- Job: hold two batteries down on a vehicle's floor, even if it lands on its roof.
- Each battery is 224 × 121 × 175 mm and weighs 13.3 kg. They stand side by side, 244 mm across the pair.
- Datum: the middle of the pair, at the batteries' underside. Four M6 studs stand 141 mm from the middle across the pair and 14 mm to each side along it. The surface round them is level with the batteries' underside.
- A foam pad lies on the batteries, 4 mm thick once squeezed.
- Terminals begin 80 mm from the middle, along the batteries' length, and must stay clear.
- Load upside down: 261 N. Damp air.
- 200 a year.

One strap over both batteries needs four nuts and no lid. It is a hat section of 1.5 mm DC01, 50 mm wide, laser-cut, folded four times and zinc-plated. At that width it stays 55 mm from the terminals.

Inside, the legs are 247 mm apart, 1.5 mm clear of the batteries on each side. The top stands 179 mm above their underside, so tightening the nuts squeezes the foam to 4 mm and takes up differences in case height.

Upside down, each leg pulls 131 N. The studs are 17 mm outside the leg, which bends the foot with 2.2 N m: about 117 MPa in 50 × 1.5 mm. The flat top will bow under that load, and the batteries then bear on it near the legs. The feet are 30 mm long, with 6.6 mm holes over the studs.

The model, in CadQuery:

```python
"""Battery strap."""

import cadquery as cq

CLEAR = {3: 3.2, 4: 4.5, 5: 5.5, 6: 6.6, 8: 9, 10: 11}
GASKET_T = 4
BATTERY_W = 121
BATTERY_H = 175
BATTERY_Y = 61.5
TRAY_T = 1.5
TRAY_PLAY = 1.5
STRAP_W = 50
STRAP_FOOT = 30
STUDS = (28, 282)
SIDES = (1, -1)


def corners(a, b, at=(0, 0)):
    """The four corners of an a by b hole pattern."""
    return [(at[0] + i * a / 2, at[1] + j * b / 2) for i in SIDES for j in SIDES]


# middle line of the folded sheet
y, top = BATTERY_Y + BATTERY_W / 2 + TRAY_PLAY + TRAY_T / 2, BATTERY_H + GASKET_T + TRAY_T / 2
h = TRAY_T / 2

strap = (
    cq.Workplane("YZ")
    .polyline([
        (-y - STRAP_FOOT, 0),
        (-y + h, 0),
        (-y + h, top - h),
        (y - h, top - h),
        (y - h, 0),
        (y + STRAP_FOOT, 0),
        (y + STRAP_FOOT, TRAY_T),
        (y + h, TRAY_T),
        (y + h, top + h),
        (-y - h, top + h),
        (-y - h, TRAY_T),
        (-y - STRAP_FOOT, TRAY_T),
    ])
    .close()
    .extrude(STRAP_W / 2, both=True)
)

# the inside radius of the bends is one thickness
strap = strap.edges("|X and (not (<Z or >Z or <Y or >Y))").fillet(TRAY_T)
strap = strap.edges("|X and (<Z or >Z) and (not (<Y or >Y))").fillet(2 * TRAY_T)

strap = (
    strap.copyWorkplane(cq.Workplane("XY", origin=(0, 0, TRAY_T)))
    .pushPoints(corners(*STUDS))
    .hole(CLEAR[6])
)

result = strap
```
